Design the output gear for a small planetary gearhead, of which each robot has three; that makes 1,200 gears a year. The gearhead's shaft is Ø14 and ends 46 mm from its mounting face. It has a shoulder of Ø17 at 18 mm and a key 5 mm wide from 19.5 to 44.5 mm. The fixed Ø40 nose round the shaft ends at 17 mm. The gear drives one of 28 teeth, module 1.5 and 20°, which lies 39 mm to the side and spans 34 to 46 mm. Torque peaks at 15.7 N m and reverses often, speed reaches 600 rpm, and the room is greased. The shaft's end has no thread, and the gearhead allows 1,500 N across its shaft.

The spacing leaves 24 teeth, with a tip of Ø39. At peak they press with 15.7 / 0.018 = 870 N, or 930 N across the shaft with the separating part, inside the gearhead's 1,500 N.

The teeth take the last 12 mm of the shaft. A Ø26 hub reaches back from them to the shoulder at 18 mm, so the gear finds its place by itself and stays 1 mm off the fixed nose. As the shaft's end has no thread, an M5 set screw through the hub holds the gear on, with medium thread locker so that the reversals don't work it loose. It sits a quarter turn from the keyway, where the wall is a full 6 mm, and at 26 mm, clear of the teeth.

I use 16MnCr5: turned, tapped, broached and hobbed, then case-hardened, with the bore ground. The M5 thread is masked from the carbon, which would leave it brittle. The hub lies below the teeth's root of Ø32, so the hob runs out over it.

The part in CadQuery (millimetres):

```python
"""Motor gear."""

import math
import cadquery as cq

LEAD_IN = 0.5
SET_SCREW_D = 5
KEY_WIDTH, KEY_IN_HUB = 5, 2.3
GEARHEAD_SHAFT_D = 14
GEARHEAD_NOSE = 17  # its pilot carries the output bearing out to the gear's hub
SPUR_MODULE, PRESSURE_ANGLE, FACE_WIDTH = 1.5, 20, 12
SOLID_BACKLASH = 0.04  # off each tooth of a small solid gear
MOTOR_GEAR_TEETH = 24
BULKHEAD, MOTOR_PLATE, TRANSFER_X = (-248, -234), 12, -268
HUB_D = 26


def polar(radius, angle):
    return radius * math.cos(math.radians(angle)), radius * math.sin(math.radians(angle))


def tooth_half_angle(module, teeth, radius):
    """Half the angle that an involute tooth spans at that radius."""
    pitch_r, pressure = module * teeth / 2, math.radians(PRESSURE_ANGLE)
    roll = math.acos(min(pitch_r * math.cos(pressure) / radius, 1))
    return math.degrees((math.pi * module / 2 - SOLID_BACKLASH) / (2 * pitch_r) + math.tan(pressure) - pressure - math.tan(roll) + roll)


def tip_d(teeth):
    return SPUR_MODULE * (teeth + 2)


def spur_outline(teeth):
    """The outline of a spur gear that has a tooth on +x, a little proud of its tips."""
    pitch_r = SPUR_MODULE * teeth / 2
    root, tip = pitch_r - 1.25 * SPUR_MODULE, pitch_r + 1.1 * SPUR_MODULE
    start = max(root, pitch_r * math.cos(math.radians(PRESSURE_ANGLE)))

    def flank(r, k, side):
        return polar(r, 360 * k / teeth + side * tooth_half_angle(SPUR_MODULE, teeth, r))

    outline = cq.Workplane("XY").moveTo(*flank(root, 0, -1))
    for k in range(teeth):
        outline = (
            outline.lineTo(*flank(start, k, -1))
            .threePointArc(flank(pitch_r, k, -1), flank(tip, k, -1))
            .lineTo(*flank(tip, k, 1))
            .threePointArc(flank(pitch_r, k, 1), flank(start, k, 1))
            .lineTo(*flank(root, k, 1))
        )
        if k < teeth - 1:
            outline = outline.lineTo(*flank(root, k + 1, -1))
    return outline.close()


MOTOR_GEAR_START = GEARHEAD_NOSE + 1
MOTOR_GEAR_END = BULKHEAD[1] + MOTOR_PLATE - TRANSFER_X
TEETH_START = MOTOR_GEAR_END - FACE_WIDTH
bore_r, hub_r, tip_r = GEARHEAD_SHAFT_D / 2, HUB_D / 2, tip_d(MOTOR_GEAR_TEETH) / 2

# the half section, with a lead-in on every square outside corner
blank = (
    cq.Workplane("XZ")
    .polyline([
        (bore_r + LEAD_IN, MOTOR_GEAR_START),
        (hub_r - LEAD_IN, MOTOR_GEAR_START),
        (hub_r, MOTOR_GEAR_START + LEAD_IN),
        (hub_r, TEETH_START),
        (tip_r - LEAD_IN, TEETH_START),
        (tip_r, TEETH_START + LEAD_IN),
        (tip_r, MOTOR_GEAR_END - LEAD_IN),
        (tip_r - LEAD_IN, MOTOR_GEAR_END),
        (bore_r + LEAD_IN, MOTOR_GEAR_END),
        (bore_r, MOTOR_GEAR_END - LEAD_IN),
        (bore_r, MOTOR_GEAR_START + LEAD_IN),
    ])
    .close()
    .revolve(360, (0, 0, 0), (0, 1, 0))
)

teeth = spur_outline(MOTOR_GEAR_TEETH).extrude(MOTOR_GEAR_END + 1)
keyway = cq.Workplane("XY").box(bore_r + KEY_IN_HUB, KEY_WIDTH, 100, centered=(False, True, False))

# the hub's set screw, a quarter turn from the key
set_screw = cq.Workplane("XZ", origin=(0, 0, 26)).circle(SET_SCREW_D / 2).extrude(-HUB_D)

result = blank.intersect(teeth).cut(keyway).cut(set_screw)
```
